Stiffen the 8 mm carrier plate of a lifting deck with two identical ribs, 300 a year. Heights are from the plate's top; x runs forward from the drive axle, y sideways, in mm.

Lift nuts hold the plate at x = −270 and 190. Each rib lies along y = 105 and carries 16 mm pillars at x = −400, −77 and 140. With 200 kg on the deck, the last two press down with 490 N each. The pillars' M5 screws come up through the plate. The plate also has M5 threads at x = −240 and 218.

Ball bushes reach out to y = 96 and arm brackets in to y = 120. A motor crosses 41.7 mm above the plate at x = −191, and another starts at x = 238. Indoors, dry.

The room decides the section: under 41.7 mm high and within 9 mm of the centreline on the bushes' side. Flat bar 16 × 40 mm on edge fits, 1 mm clear of the bushes and 1.7 mm below the motor. The rib is 643 mm long, from x = −415 to 228, past the last pillar and short of the front motor.

Between the nuts, the rear support takes 490 × (267 + 50) / 460 = 338 N. At the pillar 193 mm away that is 65 N m. A screw hole weakens the bar there to (16 − 5.5) × 40² / 6 = 2,800 mm³, so the stress is 23 MPa, low for 6061.

The bar is sawn to length and drilled in a jig: five 5.5 mm holes through its height, three for the pillars' screws and two for its own. No milling is needed.

The model, in build123d:

```python
"""Deck rib."""

import math
from functools import cache
from build123d import *

STIFFENER_X = (-77, 140)
RIB_X, RIB_Y, RIB_W, RIB_H = (-415, 228), 105, 16, 40  # two ribs bridge the jacks: 200 kg bends the carrier 0.2


def grid(us, vs):
    return [(u, v) for u in us for v in vs]


def both(v):
    return (v, -v)


CLEAR = {3: 3.4, 4: 4.5, 5: 5.5, 6: 6.6, 8: 9}
PILLARS, RIB_HOLES = grid((-400, *STIFFENER_X), both(RIB_Y)), grid((-240, 218), both(RIB_Y))
CUT = Mode.SUBTRACT
WAY = {"x": Vector(1, 0, 0), "y": Vector(0, 1, 0), "z": Vector(0, 0, 1)}


def on(axis, level):
    """The sketch plane square to an axis. Its points are (y, z) on x, (x, z) on y and (x, y) on z."""
    return {"x": Plane.YZ.offset(level), "y": Plane.XZ.offset(-level), "z": Plane.XY.offset(level)}[axis]


def push(sketch, axis, a, b, mode=Mode.ADD):
    extrude(on(axis, a) * sketch, amount=abs(b - a), dir=WAY[axis] * math.copysign(1, b - a), mode=mode)


def pins(axis, points, d, a, b, mode=Mode.ADD):
    with BuildSketch() as circles:
        with Locations(*points):
            Circle(d / 2)
    push(circles.sketch, axis, a, b, mode)


def drill(axis, points, d, a, b):
    pins(axis, points, d, a, b, CUT)


def slab(axis, us, vs, a, b, r=0, mode=Mode.ADD):
    """A rectangle from us[0] to us[1] and vs[0] to vs[1], its corners rounded by r, extruded from a to b."""
    with BuildSketch() as outline:
        with Locations((sum(us) / 2, sum(vs) / 2)):
            RectangleRounded(abs(us[1] - us[0]), abs(vs[1] - vs[0]), r) if r else Rectangle(abs(us[1] - us[0]), abs(vs[1] - vs[0]))
    push(outline.sketch, axis, a, b, mode)


@cache
def make_deck_rib():
    """Flat bar on edge; the pillars' screws pass through it. Here y = 0 is the bar's own centreline, which lies at y = 105 on the plate."""
    with BuildPart() as rib:
        slab("z", RIB_X, both(RIB_W / 2), 0, RIB_H)
        drill("z", [(x, 0) for x, y in PILLARS + RIB_HOLES if y > 0], CLEAR[5], 0, RIB_H)
    return rib.part


result = make_deck_rib()
```
